In a two-pole induction motor the bars of the rotor cage must be joined electrically at each end of the iron core. This part makes that joint; each motor has one at either end, so 6,000 are needed a year.
- Bars: 16 of copper, 2.4 mm thick, on a 20.8 mm circle. They stand out of the core's end face and are cut to suit this part.
- Core: its outside is ground to 24.5 mm once the cage is joined. The wheel must not meet this part.
- Shaft: up to 16 mm thick where it passes through; at one end a 19 mm collar begins 15 mm from the core's face.
- The ring current must not meet a higher current density than the bars carry.
- Speed: 24,000 rpm.
- The rotor is balanced by drilling metal out of this part.

Current from half the bars gathers in the ring. With 16 bars and two poles the ring carries 1 / (2 sin 11.25°) = 2.56 times the current of one bar. A bar has 4.5 mm² of section, so the ring needs 11.6 mm² for equal density. It has 3.85 x 5 = 19 mm², as the brazed bars fill their holes. That keeps its current density at 60 % of the bars' and leaves copper to drill away for balance.

The outside is Ø24.2, 0.15 mm a side below the ground core, so the wheel cuts only steel. The Ø16.5 bore clears the shaft by at least 0.25 mm all round.

At full speed the mean hoop stress is 8,960 x (2,513 x 0.0102)² = 5.9 MPa. Counting only the 1.4 mm of copper beside a hole, it is 16 MPa, which brazed, soft copper bears.

The ring is parted from copper tube, turned, and drilled with 16 through holes of Ø2.45, which give the bars 0.05 mm of play for brazing.

The model, in FreeCAD:

```python
"""Rotor ring."""

import math

import FreeCAD as App
import Part
from FreeCAD import Vector

BAR_N = 16
BAR_R = 10.4
BAR_HOLE = 2.45
RING_D, RING_BORE, RING_L = 24.2, 16.5, 5


ring = Part.makeCylinder(RING_D / 2, RING_L)
cutters = [Part.makeCylinder(RING_BORE / 2, RING_L)]
for i in range(BAR_N):
    a = 2 * math.pi * i / BAR_N
    cutters.append(
        Part.makeCylinder(
            BAR_HOLE / 2, RING_L, Vector(BAR_R * math.cos(a), BAR_R * math.sin(a), 0)
        )
    )

result = ring.cut(cutters)
Part.show(result)
```
